A column swings through 260°, and a twelve-core flat cable, 0.9 mm thick and standing on edge, must follow it by rolling between this part and a fixed round wall of 63 mm radius, with no bend tighter than 12 mm. The part turns with the column under a bracket with M3 threads on a 28 mm radius at 200° and 340°; from the bracket's underside, the fixed wall spans 12 to 33 mm down, and a motor fills the sector from 35° to 145°. It also leads some cores up the column's 19 mm bore to 64 mm above that face, apart from a running belt that reaches 6.8 mm to either side of the axis along 0° and 3 mm across it; 200 a year, indoors.

Winding surface and duct belong together, because the cable passes from one to the other. That gives a shape with a curved wall, two hollow bosses and a long thin channel, which powder printing in PA12 makes in one piece without a mould.

The wall has an outer radius of 33 mm. That leaves 30 mm to the fixed wall, so the cable rolls on a radius of about 15 mm. The wall covers 246° and leaves the motor's sector open. A ledge 3.5 mm wide carries the cable's lower edge. It starts 10° past the place of the cable tie, so the tie can go round the wall.

The duct is a segment of the bore with 0.9 mm walls, 0.3 mm clear of the metal. Its flat side lies 5.3 mm from the axis, 2.3 mm from the belt's edge. The bosses are open from below for a driver and end in a 3 mm floor under each screw head.

CAD program (CadQuery, mm):

```python
"""Cable drum. The flat cable winds on it; its duct leads the cores up the spindle, apart from the lift belt.
The z axis is the column's, pointing up, and x points to 0 degrees; the bracket's underside is at z = 56."""

import math
import cadquery as cq


def polar(radius, azimuth, about=(0, 0)):
    return about[0] + radius * math.cos(math.radians(azimuth)), about[1] + radius * math.sin(math.radians(azimuth))


def pair(half, middle=0):
    return middle - half, middle + half


CLEAR = {2.5: 2.9, 3: 3.4, 3.5: 4, 4: 4.5, 5: 5.5}
SPINDLE_BORE = 19
PULLEY_Z = 57.5
BRACKET_T = 1.5
DRUM_R = 33
WALL_T = 2.5
WALL_ZS = (23, 44)
LEDGE = (3.5, 2)
DRUM_ARC = (147, 393)
DRUM_TIE = 165
DRUM_SCREWS, DRUM_FOOT = [polar(28, a) for a in (200, 340)], 3
DUCT_Y, DUCT_T, DUCT_Z = -5.3, 0.9, 47
FOOT_Z = 116


def block(xs, ys, zs):
    return cq.Workplane(origin=(min(xs), min(ys), min(zs))).box(
        *(max(s) - min(s) for s in (xs, ys, zs)), centered=False
    )


def rounds(z, spots, d, length):
    """Round bosses that rise from the height z, or sink below it."""
    return cq.Workplane(origin=(0, 0, z)).pushPoints(spots).circle(d / 2).extrude(length)


def curved_wall(radii, azimuths, zs):
    return (
        cq.Workplane("XZ")
        .moveTo(radii[0], zs[0])
        .lineTo(radii[1], zs[0])
        .lineTo(radii[1], zs[1])
        .lineTo(radii[0], zs[1])
        .close()
        .revolve(azimuths[1] - azimuths[0], (0, 0), (0, 1))
        .rotate((0, 0, 0), (0, 0, 1), azimuths[0])
    )


(low, high), top, duct = WALL_ZS, PULLEY_Z - BRACKET_T, SPINDLE_BORE / 2 - 0.3


def duct_core(wall):
    """The duct's round segment, drawn in by the wall."""
    radius, y = duct - wall, DUCT_Y - wall
    half = math.sqrt(radius**2 - y**2)
    return (
        cq.Workplane(origin=(0, 0, DUCT_Z))
        .moveTo(-half, y)
        .threePointArc((0, -radius), (half, y))
        .close()
        .extrude(FOOT_Z + 4 - DUCT_Z)
    )


result = (
    curved_wall((DRUM_R - WALL_T, DRUM_R), DRUM_ARC, WALL_ZS)
    .union(curved_wall((DRUM_R, DRUM_R + LEDGE[0]), (DRUM_TIE + 10, DRUM_ARC[1]), (low, low + LEDGE[1])))
    .union(rounds(top, DRUM_SCREWS, 9.5, high - 6 - top))
    .cut(rounds(low, DRUM_SCREWS, 6.2, top - DRUM_FOOT - low))
    .cut(rounds(top, DRUM_SCREWS, CLEAR[3], -DRUM_FOOT))
    .union(block(pair(1.5), (0.5 - DRUM_R, WALL_T - DRUM_R + 4), (high - 6, DUCT_Z)))
    .union(block(pair(1.5), (0.5 - DRUM_R, DUCT_T / 2 - duct), (DUCT_Z, top - DRUM_FOOT)))
    .union(duct_core(0))
    .cut(duct_core(DUCT_T))
)
```
